Two plastic covers enclose a robot's wrist camera, and the joint between them must keep out dust and splashes (IP54). Please design the seal; we need 1,000 a year.

Both rims are flat and 2 mm wide. Their outer edge is an oval of 60 × 66 mm, a superellipse with exponent 2.8. Take its centre as datum. On one of the flatter sides, the upper rim is interrupted over about 33 mm. A metal sill 30 mm wide takes its place there, flush with the rim, from 25 to 30.5 mm along the short axis. Foam tape fills the gaps at the sill's ends.

Screws and posts hold the rims 1.35 mm apart, whatever the seal's stiffness. The lower cover comes off for service, and the seal should stay on it.

With a fixed 1.35 mm gap and thin moulded rims, the seal must be soft. A flat ring of closed-cell foam, 2 mm thick, is squeezed by 0.65 mm, about a third. An O-ring would need a groove, and a 2 mm rim has no room for one. The ring is die cut from self-adhesive sheet, so it stays on the lower cover.

Its outer edge is set in 0.3 mm from the covers, so that it doesn't show or catch a cloth. It's 3.2 mm wide: 1.7 mm lies on the rim and the rest overhangs inward, which makes the ring easier to handle than a 1.7 mm thread of foam.

The sill just covers that width, though a wider ring could overhang it as it does the rims. At its ends the oval curves inward, and the ring's inner edge just reaches the sill's, 25 mm from the centre.

The part in build123d (millimetres):

```python
"""Camera gasket. The oval's centre, the brief's datum, is at x = 75, y = 0; its short axis lies along X."""

from math import cos, radians, sin
from build123d import *

GASKET_T = 2
GASKET_W = 3.2
GASKET_INSET = 0.3
CAMERA_X = 75
CAMERA_DEEP = 30
CAMERA_WIDE = 33
CAMERA_FULL = 2.8


def loop(points):
    return Wire([Edge.make_spline(points, periodic=True, parameters=list(range(len(points) + 1)))])


def full(angle, n):
    """A point of the unit superellipse: n = 2 is a circle, more is fuller."""
    c, s = cos(radians(angle)), sin(radians(angle))
    k = (abs(c) ** n + abs(s) ** n) ** (-1 / n)
    return c * k, s * k


def camera_oval(z, inset=0, f=1):
    return loop([(CAMERA_X + (CAMERA_DEEP - inset) * f * u, (CAMERA_WIDE - inset) * f * v, z) for u, v in (full(t, CAMERA_FULL) for t in range(0, 360, 10))])


with BuildPart() as part:
    extrude(Face(camera_oval(0, GASKET_INSET), [camera_oval(0, GASKET_INSET + GASKET_W)]), GASKET_T, dir=(0, 0, 1))

result = part.part
```
